A desk lamp of 4.8 kg needs a pad under its foot, so that it neither scratches a polished desk nor slides about easily.

Datum: the underside of the flat steel cover to which the pad is fixed.

- The cover is a disc 170 mm across.
- Three screw heads stand 1.65 mm below it. They are 5.7 mm across, on a 74 mm radius, at 30, 150 and 270 degrees.
- A brass rim surrounds the cover. It has an opening of about 174 mm and reaches 2 mm below the datum. Neither the rim nor the screws may touch the desk.
- Lamps are lifted and set down daily in dry rooms.
- 3,000 pads a year.

The rim hangs 2 mm below the cover, so the pad has to be thicker than that. Felt 3 mm thick keeps the rim 1 mm and the screw heads 1.35 mm off the desk. The lamp's 47 N over about 225 cm2 is only 2 kPa, so the felt hardly sinks.

The pad takes the cover's full 170 mm. A wide pad makes the lamp harder to tip, and this one still clears the rim by about 2 mm all round. Three 9 mm holes let the 5.7 mm heads sit inside the felt, with 1.65 mm to spare for a pad put on slightly off centre. Outside each hole 6.5 mm of felt remains, enough not to tear when the pad is handled.

Plain circles in stock sheet suit a steel-rule die, which cuts outline and holes in one stroke.

The model, in CadQuery:

```python
"""Felt. The heads of the cover's screws lie in its holes, clear of the desk.

z = 0 is on the desk; the cover's underside, the brief's datum, is at z = 3.
"""

from math import cos, radians, sin
import cadquery as cq

PAD_D = 170
FELT = 3
FELT_HOLE = 9
COVER_R = 74
COVER_SCREWS = [(COVER_R * cos(radians(a)), COVER_R * sin(radians(a))) for a in (30, 150, 270)]

result = (
    cq.Workplane("XY")
    .circle(PAD_D / 2)
    .pushPoints(COVER_SCREWS)
    .circle(FELT_HOLE / 2)
    .extrude(FELT)
)
```
